This part hinges a folding lifting handle to a flat, painted sheet-steel leg. There are two on each machine, so 3,000 a year.

Take the pivot's height on the leg as datum. The leg has M6 clearance holes 24 mm above and 97 mm below it. The pivot is an M6 screw, level, with its axis 20 mm out from the leg. The handle's root is 25.8 mm wide. It swings from hanging down to square with the leg, where its heel, 18 mm wide, must land 18.1 mm behind the pivot axis and 12 mm above it.

When someone lifts with 225 N, the heel pushes in with about 2.1 kN and the pivot pulls out with the same. Hanging, the handle's 27 mm grip lies parallel to the leg from 60 to 165 mm below the pivot, and rests on the lower screw's head.

A channel folded from 1.9 mm S235 sheet gives the pivot two supports and the heel a floor. The floor lies flat on the leg, so the heel's 2.1 kN goes straight through it. Its thickness puts the stop exactly 18.1 mm from the pivot.

The channel is 27 mm wide inside, which leaves 0.6 mm each side of the handle. Its flat floor is 23 mm wide, so the 18 mm heel lands clear of the bends.

The cheeks rise to a rounded peak at the pivot, with at least 9 mm of metal round the 6.5 mm hole. Each takes half the pull: 1,050 / (6 x 1.9) = 92 MPa, well below yield. Elsewhere they are only 14 mm high, so the round grip can sink between them and reach the screw head.

The blank is laser-cut, bent twice, tumbled to take off sharp edges, and painted.

CAD program (OpenSCAD, mm):

```openscad
// Handle base.

$fn = 96;

SHEET = 1.9;
RADIUS = 2;  // inside the bends
HANDLE_SCREWS = [24, -97];
PIVOT_H = 20;
TUBE_D = 22;
FORK_W = TUBE_D + 4 * SHEET + 1.2;
PIVOT_HOLE = 6.5;
eps = 0.1;

span = [HANDLE_SCREWS[1] - 10, HANDLE_SCREWS[0] + 10];
// y, z, fillet radius
corners = [[span[1], 14, 2], [0, PIVOT_H + 15, 10], [-32, 14, 10], [span[0], 14, 2]];

// Arc of radius r that rounds corner p between its neighbours a and b
function fillet(a, p, b, r, steps = 24) =
    let (
        u = (a - p) / norm(a - p),
        w = (b - p) / norm(b - p),
        half = acos(u * w) / 2,
        c = p + (u + w) / norm(u + w) * r / sin(half),
        middle = atan2(p[1] - c[1], p[0] - c[0]),
        sweep = (90 - half) * sign(cross(w, u))
    )
    [for (i = [0:steps])
        let (t = middle + sweep * (2 * i / steps - 1))
        c + r * [cos(t), sin(t)]];

// Side profile of the cheeks
module side_profile() {
    outline = [[span[0], 0], [span[1], 0], for (c = corners) [c[0], c[1]]];
    n = len(outline);
    polygon([
        outline[0],
        outline[1],
        for (i = [2:n - 1])
            each fillet(outline[i - 1], outline[i], outline[(i + 1) % n], corners[i - 2][2])
    ]);
}

// Bar along Y with its two bottom edges rounded
module channel(width, r) {
    height = PIVOT_H + 15;
    rotate([90, 0, 0])
        linear_extrude(2 * (span[1] - span[0]), center = true)
            hull() {
                for (side = [-1, 1])
                    translate([side * (width / 2 - r), r]) circle(r);
                translate([-width / 2, r]) square([width, height - r]);
            }
}

difference() {
    intersection() {
        rotate([90, 0, 90])
            linear_extrude(FORK_W + 2 * eps, center = true) side_profile();
        channel(FORK_W, RADIUS + SHEET);
    }

    // Inside of the channel
    translate([0, 0, SHEET]) channel(FORK_W - 2 * SHEET, RADIUS);

    // Handle screws and pivot
    for (v = HANDLE_SCREWS)
        translate([0, v, -eps]) cylinder(d = 6.6, h = SHEET + 2 * eps);
    translate([0, 0, PIVOT_H])
        rotate([0, 90, 0])
            cylinder(d = PIVOT_HOLE, h = FORK_W + 2 * eps, center = true);
}
```
